This part closes the column's front in a high frequency press's C-frame and screens the head from the column's field. It fits between side plates 458 mm apart.

It stands on the pedestal 845 mm above the floor, follows the column's front edge to 1,235 mm, then the frame's 45° slope forward. At 155 mm ahead of that edge it turns upright, to the roof at 1,757 mm.

A 2 mm aluminium liner, bent to 3 mm inside radius, covers column and slope on M5 screws, flush with the frame's edge. Three of these, at 1,202 mm, also clamp the press's earth strip.

A live strip 100 mm wide passes through the column's middle. Leave 25 mm of air on either side, and 1,030 to 1,160 mm open in height. The bar that feeds it stands off the plate's back on an insulating post, held by an M6 bolt through the plate's middle at 1,000 mm. An air valve and two pressure switches hang on the upright part with M4 screws, beside three M20 fittings.

The press force puts 15 N/mm² into the column's front. 200 a year.

One sheet runs from pedestal to roof, because a joint at either bend would be a gap for the field. It is 3 mm S235, laser cut, folded twice by 45°, welded between the side plates and powder coated, with the liner's seat masked.

The plate stands 2 mm behind the frame's edge, so the liner comes flush. The inside bend radius is 5 mm: the liner's 3 mm plus its thickness, so the two nest at the knee.

The window is 150 x 140 mm. That leaves the 100 mm strip 25 mm on each side, and opens the height from 1,025 to 1,165 mm. The plate stretches with the column, but at the window's 5 mm corner radii even five times 15 N/mm² is only 75.

Liner, valve and switches are held by clinch nuts, in holes of 6.4 mm for M5 and 5.4 mm for M4. A thread cut in 3 mm would have about four turns.

The model, in CadQuery:

```python
"""Throat plate. Column front, slope and the bulkhead that keeps the field out of the head.

z is the height above the floor; y runs toward the back, with the column's front edge at y = 805.
"""

import math
import cadquery as cq


def grid(us, vs):
    return [(u, v) for u in us for v in vs]


def both(u):
    return (-u, u)


def row(count, pitch, middle=0):
    return [middle + (k - (count - 1) / 2) * pitch for k in range(count)]


CLEAR = {3: 3.4, 4: 4.5, 5: 5.5, 6: 6.6, 8: 9, 10: 11, 12: 13.5}
CLINCH_HOLE = {3: 4.2, 4: 5.4, 5: 6.4, 6: 8.7}
GLAND_HOLE = 20.5
GLAND_PITCH = 32
FRAME_W, SIDE_T, SKIN_T = 470, 6, 3
INNER_W = FRAME_W - 2 * SIDE_T
PEDESTAL_Z = 845
COLUMN_Y, BACK_Y, KNEE_Z = 805, 1105, 1235
TOP_Z = 1760
BULKHEAD_Y = 650
LINER_T = 2
WINDOW, WINDOW_Z = (150, 140), 1095
LINER_SCREWS = grid(both(167), (1053,)) + grid(both(80), (1012,)) + grid(both(167), (880,))
BULKHEAD_GLANDS, BULKHEAD_AIR_AT = grid(row(2, GLAND_PITCH, 192), (1725,)), (140, 1440)
VALVE_AT, VALVE_SCREWS, PRESSURE_AT, PRESSURE_SCREWS = (40, 1580), grid(both(22), (0,)), (-70, 1715), grid((0,), both(23))  # on the bulkhead
EXHAUST_AT = (-45, 1590)  # on the bulkhead
EARTH_SCREW_X = (-140, 0, 140)
EARTH_Z = 1202
FEED_POST_Z = 1000


def holes(d, start, end, at):
    """Cutters along -Y, from one distance along the XZ normal to another."""
    return cq.Workplane("XZ").workplane(offset=start).pushPoints(at).circle(d / 2).extrude(end - start)


def about(centre, points):
    return [(centre[0] + u, centre[1] + v) for u, v in points]


def throat_line(behind, top_y):
    """Up the column and along the slope, at a distance behind the frame's edge."""
    y, knee = COLUMN_Y + behind, KNEE_Z + behind * math.tan(math.radians(22.5))
    return [(y, PEDESTAL_Z), (y, knee), (top_y, knee + y - top_y)]


def round_bends(body, r, corners):
    """Fillet the bend edges that pass through the given (y, z) corners."""
    for y, z in corners:
        body = body.edges(cq.selectors.NearestToPointSelector((0, y, z))).fillet(r)
    return body


THROAT_SCREWS = LINER_SCREWS + grid(EARTH_SCREW_X, (EARTH_Z,))
BULKHEAD_SCREWS = about(VALVE_AT, VALVE_SCREWS) + about(PRESSURE_AT, PRESSURE_SCREWS) + about(EXHAUST_AT, PRESSURE_SCREWS)

# Folded sheet, drawn by its front and back faces
front = [*throat_line(LINER_T, BULKHEAD_Y), (BULKHEAD_Y, TOP_Z - SKIN_T)]
back = [*throat_line(LINER_T + SKIN_T, BULKHEAD_Y + SKIN_T), (BULKHEAD_Y + SKIN_T, TOP_Z - SKIN_T)]
bend_r = 3 + LINER_T

plate = cq.Workplane("YZ").polyline(front + back[::-1]).close().extrude(INNER_W / 2, both=True)
plate = round_bends(plate, bend_r, [front[1], back[2]])
plate = round_bends(plate, bend_r + SKIN_T, [back[1], front[2]])

window = (
    cq.Workplane("XZ", origin=(0, BACK_Y, 0))
    .center(0, WINDOW_Z)
    .rect(*WINDOW)
    .extrude(BACK_Y - COLUMN_Y)
    .edges("|Y")
    .fillet(5)
)

result = (
    plate.cut(window)
    .cut(holes(CLINCH_HOLE[5], -BACK_Y, -COLUMN_Y, THROAT_SCREWS))
    .cut(holes(CLEAR[6], -BACK_Y, -COLUMN_Y, [(0, FEED_POST_Z)]))
    .cut(holes(GLAND_HOLE, -COLUMN_Y, 0, [*BULKHEAD_GLANDS, BULKHEAD_AIR_AT]))
    .cut(holes(CLINCH_HOLE[4], -COLUMN_Y, 0, BULKHEAD_SCREWS))
)
```
